We need the floor and sides of a 3U rack tape library, the part that everything else is fixed to. Take x from the middle, y from the back of the rack ears, z from the underside. The rack leaves 450 mm between posts, whose front faces lie at y = 10, and 133 mm of height, and the unit may run back to y = 855. Rack rails carry it from below.

An aisle 191 mm wide must stay open through the floor from the front to y = 610. On each side a 560 mm long magazine weighing 48 N slides in and out, its aisle edge at x = 117; that edge may sink 0.5 mm at most. Inner walls are screwed from below with M3 flat-head chassis screws, heads 4.6 mm across, at x/y = 104.5/12, 104.5/27, 180/618, 102/660 and 102/820, both sides, and nothing may stand proud underneath. The ears are riveted on at x = 231 to 233. A power supply 73.5 mm wide slides in along the floor from the rear, its middle at x = 157. Smaller fittings bring their own hole patterns. 3,000 a year.

The open aisle leaves two floor strips, each held mainly along its side wall, so sinking at the aisle edge sets the thickness. With 48 N over 560 mm acting 60 mm from a wall held upright, 2 mm steel drops 0.086 x 60² x (3 x 103 - 60) / (6 x 200,000 x 0.67) = 0.1 mm at the magazine's edge. At 1 mm it would be eight times that, over the limit.

One galvanised blank is punched on a turret and bent, which needs no dies at 3,000 a year. It is 445 mm wide outside, leaving 2.5 mm a side for rivet heads and a cover's skirt. The front edges of the sides turn outwards as flanges that back the ears.

Six tabs a side are lanced up from the floor. They stand 4 mm high and 0.3 mm clear of the magazine's edge, so they guide it without added parts. Four more at the rear right do the same for the power supply. The screw holes underneath are countersunk, so the heads lie flush.

CAD program (CadQuery, mm):

```python
"""Tub."""

import cadquery as cq

TUB_T, COVER_T = 2, 0.8  # sheet thicknesses; the open-floored tub carries the magazines
HEIGHT, DEPTH, SIDE = 132.5, 850, 222.5
CEILING = HEIGHT - COVER_T
INNER = SIDE - TUB_T
MID_WALL = 610
OPENING = 95.5
LANCE = 5
RIVET_HOLE = 3.1
M3_HOLE = 3.4
STANDOFF_D = 4.2
SIDES = (1, -1)
RAIL_Y = 326
RAIL_Z = (33.5, 103)
RAIL_PITCH = 149
MID_RIVETS = [(620, 22), (648, 34), (648, 103)]
PANEL_RIVETS = [(834, 53), (834, 96)]
FRONT_FEET, MID_FEET = [(104.5, 12), (104.5, 27)], [(180, 618)]
BAY_FEET = [(102, 660), (102, 820)]
GUIDE_Y = range(20, 531, 102)  # magazine guides in the floor
EAR_X = 482.6 / 2
RACK_SCREW = (465.1 / 2, 66.3)
EAR_RIVETS = [(231.4, 122.3), (233, 103.2), (231.4, 43.6), (231.4, 11.4)]
EAR_HOLES, EAR_SLOT = [(233, 116.4), (233, 22.7), (233, 17.3)], (233, 110.8)
KEEPER_X, KEEPER_Z, KEEPER_SCREW, KEEPER_PEG = 234.5, 72.7, 15.7, 21.3
MOUTH = 117
SHELL_END = 560
PAWL_AT = (64, 64)
PAWL_STOP = 22
PAWL_ARM = 18
COIL_Y = PAWL_AT[0] + 20
COIL_SCREWS = (5, 15)
GUARD_Y = SHELL_END + 1.5
GUARD_Z = 49
BAY_PITCH = 43
BAYS = [TUB_T + k * BAY_PITCH for k in range(3)]
UNIT_X = 157
UNIT_W = 73.5
UNIT_GUIDES = (680, 800)
SHELF_RIVETS = (708, 775)
SHELF_RISE = 6.5


def both(places):
    return [(s * x, y) for s in SIDES for x, y in places]


def lances(body, roots, out, width):
    """Tabs that stand up from roots on the sheet's far face; their openings lie toward out."""
    openings = (
        cq.Workplane("XY")
        .pushPoints([(x + out * LANCE / 2, y) for x, y in roots])
        .rect(LANCE, width)
        .extrude(TUB_T)
    )
    tabs = cq.Workplane("XY").pushPoints(roots).rect(TUB_T, width).extrude(LANCE + TUB_T / 2)
    return body.cut(openings).union(tabs)


RAIL_RIVETS = [(RAIL_Y + k * RAIL_PITCH, z) for z in RAIL_Z for k in (-1, 0, 1)]
SHELF_PLACES = [(y, z + SHELF_RISE) for z in BAYS[1:] for y in SHELF_RIVETS]
PAWL_POSTS = [PAWL_AT, (PAWL_AT[0] - PAWL_STOP, PAWL_AT[1])]
COIL_Z = PAWL_AT[1] + PAWL_ARM
WALL_SCREWS = [(y + u, z) for y, z in ((COIL_Y, COIL_Z), (GUARD_Y, GUARD_Z)) for u in COIL_SCREWS]

# floor and side walls, bent from one sheet
front, top = 2 * TUB_T, CEILING - 0.3
inside = (
    cq.Workplane("XY", origin=(0, front, TUB_T))
    .box(2 * INNER, DEPTH - front, top - TUB_T, centered=(True, False, False))
    .edges("|Y and <Z")
    .fillet(TUB_T)
)
tub = (
    cq.Workplane("XY", origin=(0, front, 0))
    .box(2 * SIDE, DEPTH - front, top, centered=(True, False, False))
    .edges("|Y and <Z")
    .fillet(2 * TUB_T)
    .cut(inside)
)

# the robot's way to a module below
tub = tub.cut(
    cq.Workplane("XY").box(2 * OPENING, MID_WALL, TUB_T, centered=(True, False, False))
)

# flanges that back the rack ears
ear_end = EAR_X - 2.6
keeper = [(KEEPER_X, KEEPER_Z + s * offset) for offset in (KEEPER_PEG, KEEPER_SCREW) for s in SIDES]
ear = (
    cq.Workplane("XY", origin=(0, 0, 3 * TUB_T))
    .moveTo(INNER, 10)
    .lineTo(INNER, 2 * TUB_T)
    .tangentArcPoint((2 * TUB_T, -2 * TUB_T))
    .lineTo(ear_end, 0)
    .lineTo(ear_end, TUB_T)
    .lineTo(SIDE + TUB_T, TUB_T)
    .tangentArcPoint((-TUB_T, TUB_T))
    .lineTo(SIDE, 10)
    .close()
    .extrude(HEIGHT - 4 - 3 * TUB_T)
    .copyWorkplane(cq.Workplane("XZ"))
    .pushPoints(EAR_RIVETS)
    .hole(RIVET_HOLE)
    .pushPoints(keeper)
    .hole(3.2)
    .pushPoints([RACK_SCREW])
    .hole(5.5)
)
for low, high in (
    (EAR_SLOT[1] - 0.7, EAR_HOLES[0][1]),
    (EAR_HOLES[2][1], EAR_HOLES[1][1]),
):  # close holes join behind the ear
    ear = (
        ear.pushPoints([(EAR_SLOT[0], (low + high) / 2)])
        .slot2D(high - low + 3.6, 3.6, 90)
        .cutBlind(-TUB_T)
    )
tub = tub.union(ear).union(ear.mirror("YZ"))

# guides lanced from the floor
for s in SIDES:
    tub = lances(tub, [(s * (MOUTH - 0.3 - TUB_T / 2), y) for y in GUIDE_Y], -s, 20)
    tub = lances(tub, [(UNIT_X + s * (UNIT_W / 2 + 0.3 + TUB_T / 2), y) for y in UNIT_GUIDES], s, 20)

# holes in the side walls
tub = (
    tub.copyWorkplane(cq.Workplane("YZ", origin=(SIDE, 0, 0)))
    .pushPoints(RAIL_RIVETS + MID_RIVETS + PANEL_RIVETS)
    .hole(RIVET_HOLE)
    .pushPoints(SHELF_PLACES)
    .hole(RIVET_HOLE, TUB_T)
    .pushPoints(PAWL_POSTS)
    .hole(STANDOFF_D)
    .pushPoints(WALL_SCREWS)
    .hole(2.4)
)

# feet, countersunk from below
result = (
    tub.copyWorkplane(cq.Workplane("YX"))
    .pushPoints([(y, x) for x, y in both(FRONT_FEET + MID_FEET + BAY_FEET)])
    .cskHole(M3_HOLE, 4.6, 90)
)
```
